When a 6.3 kg battery is lowered into a spraying drone, a guide on the right-hand frame beam must lead it in by two ribs on its case and then carry half its weight, up to 93 N in a hard landing. Taking the beam's inner face and mid-height as datum, the case's side stands 51.1 mm away with ribs 8 mm proud, 31.6 mm apart at the top and spreading 0.55° a side downward to 50 mm below datum, and a flange whose underside sits 72 mm above datum and whose edge is 40.1 mm from the beam. The beam is 38.1 mm high and offers two M4 rivet nuts at ±9 mm, 8 mm forward of the ribs' centre, with heads 0.5 mm proud; the guide is wet with spray, is used in gloves, and 2,000 are needed a year.

The guide has two jobs: a rail for the ribs and a bracket that reaches the beam. I mould both as one piece in PA6-GF30.

The rail is 130 mm long and 31 mm wide near its top. It widens at the ribs' own 0.55°, so the play stays 0.3 mm a side all the way down. Its last 22 mm narrow to a 12 mm tip, and the edge toward the case is bevelled by 5 mm, so a pack lowered slightly askew finds its way. The flange comes to rest on that tip.

A hollow post, 31 x 36 mm, carries the rail. With 93 N acting 42 mm out, its 2.5 mm walls see little more than 1 MPa. One pocket, open toward the battery, cores rail and post and lets the screws in. Their 3 mm floor has holes for steel sleeves, so the plastic cannot creep under the screw heads.

CAD program (FreeCAD, mm):

```python
"""Battery guide. x runs from the drone's middle out to the beam, whose inner face is at BAY_X; y forward from the ribs' centre; z up from the ground, with the beam's mid-height at FRAME_Z."""

import math
import FreeCAD as App
import Part
from FreeCAD import Vector

CORNER_X = 175
FRAME_Z = 440  # height of beams and arms
BEAM_W = 31.75
BEAM_H = 38.1
BAY_X = CORNER_X - BEAM_W / 2  # inner face of a side beam
RIVET_HEAD = 0.5
LIMITER_HOLE = 5.53
LIMITER_L = 3
BATTERY_Y, BATTERY_Z = -129, 515
CASE_FLANGE = 3
GUIDE_X, GUIDE_T, GUIDE_L, GUIDE_FLOOR = 108.5, 14, 130, LIMITER_L
GUIDE_W = {1: 31, -1: 36}  # right and left rails differ, so that the pack goes in one way round only
GUIDE_TAPER = 0.55
GUIDE_TIP = 12
GUIDE_POINT = 22
GUIDE_BEVEL = 5
GUIDE_SCREW_Y, GUIDE_SCREW_Z = -121, 9
SIDES = (1, -1)


def tan(degrees):
    return math.tan(math.radians(degrees))


def grid(size, x=0, y=0):
    return [(x + i * size[0] / 2, y + j * size[1] / 2) for i, j in ((1, -1), (1, 1), (-1, 1), (-1, -1))]


def oblong(width, length, radius, x=0, y=0):
    return [(*corner, radius) for corner in grid((width, length), x, y)]


def both_sides(half):
    """An anticlockwise outline from its right half."""
    return [*half, *[(-x, y, radius) for x, y, radius in reversed(half)]]


def corners_of(points):
    """Each corner with the directions in and out of it, and its radius."""
    spots = [Vector(x, y, 0) for x, y, _ in points]
    for k, point in enumerate(points):
        before = (spots[k] - spots[k - 1]).normalize()
        after = (spots[(k + 1) % len(spots)] - spots[k]).normalize()
        yield spots[k], before, after, point[2]


def inset(points, distance):
    """An anticlockwise convex outline moved inward."""
    moved = []
    for spot, before, after, radius in corners_of(points):
        spot = spot + Vector(0, 0, 1).cross(before + after) * (distance / (1 + before.dot(after)))
        moved.append((spot.x, spot.y, max(radius - distance, 0.3)))
    return moved


def outline(points, x):
    """A wire across the x axis, through rounded corners (y, z, radius)."""
    arcs = []
    for spot, before, after, radius in corners_of(points):
        turn = before.getAngle(after)
        reach = radius * math.tan(turn / 2)
        middle = spot + (after - before).normalize() * (radius / math.cos(turn / 2) - radius)
        arcs.append([Vector(x, p.x, p.y) for p in (spot - before * reach, middle, spot + after * reach)])
    edges = []
    for arc, following in zip(arcs, arcs[1:] + arcs[:1]):
        edges.append(Part.Arc(*arc).toShape())
        edges.append(Part.LineSegment(arc[2], following[0]).toShape())
    return Part.Wire(edges)


def drafted(points, start, end, angle=1):
    """An outline extruded from one x to another, narrowing by the draft angle."""
    narrow = inset(points, abs(end - start) * tan(angle))
    return Part.makeLoft([outline(points, start), outline(narrow, end)], True, True)


GUIDE_NUTS = [(GUIDE_SCREW_Y, side * GUIDE_SCREW_Z) for side in SIDES]
GUIDE_TOP = BATTERY_Z - CASE_FLANGE


def guide_lead_in():
    """The wedge that is taken off the inner edge of a rail's point"""
    corners = [
        Vector(GUIDE_X, -60, GUIDE_TOP - GUIDE_POINT),
        Vector(GUIDE_X + 3 * GUIDE_BEVEL, -60, GUIDE_TOP + 2 * GUIDE_POINT),
        Vector(GUIDE_X, -60, GUIDE_TOP + 2 * GUIDE_POINT),
    ]
    return Part.Face(Part.makePolygon(corners + corners[:1])).extrude(Vector(0, 120, 0))


side = 1

half, taper = GUIDE_W[side] / 2, tan(GUIDE_TAPER)
rail = both_sides([(half + GUIDE_L * taper, GUIDE_TOP - GUIDE_L, 4), (half + GUIDE_POINT * taper, GUIDE_TOP - GUIDE_POINT, 10), (GUIDE_TIP / 2, GUIDE_TOP, 3)])
post = oblong(GUIDE_W[1], BEAM_H - 2, 4, y=FRAME_Z)
back, foot = GUIDE_X + GUIDE_T, BAY_X - RIVET_HEAD

guide = drafted(rail, GUIDE_X, back, 0.6)
guide = guide.fuse(drafted(post, back, foot, 0.8)).removeSplitter()
guide = guide.cut(drafted(inset(rail, 2.5), GUIDE_X, back - 2.5, 0.6))
guide = guide.cut(drafted(inset(post, 2.5), back - 2.5, foot - GUIDE_FLOOR, 0.8))
guide = guide.cut(guide_lead_in())
for y, z in GUIDE_NUTS:
    guide = guide.cut(Part.makeCylinder(LIMITER_HOLE / 2, 4, Vector(foot - 4, side * (y - BATTERY_Y), FRAME_Z + z), Vector(1, 0, 0)))

result = guide.removeSplitter()
Part.show(result)
```
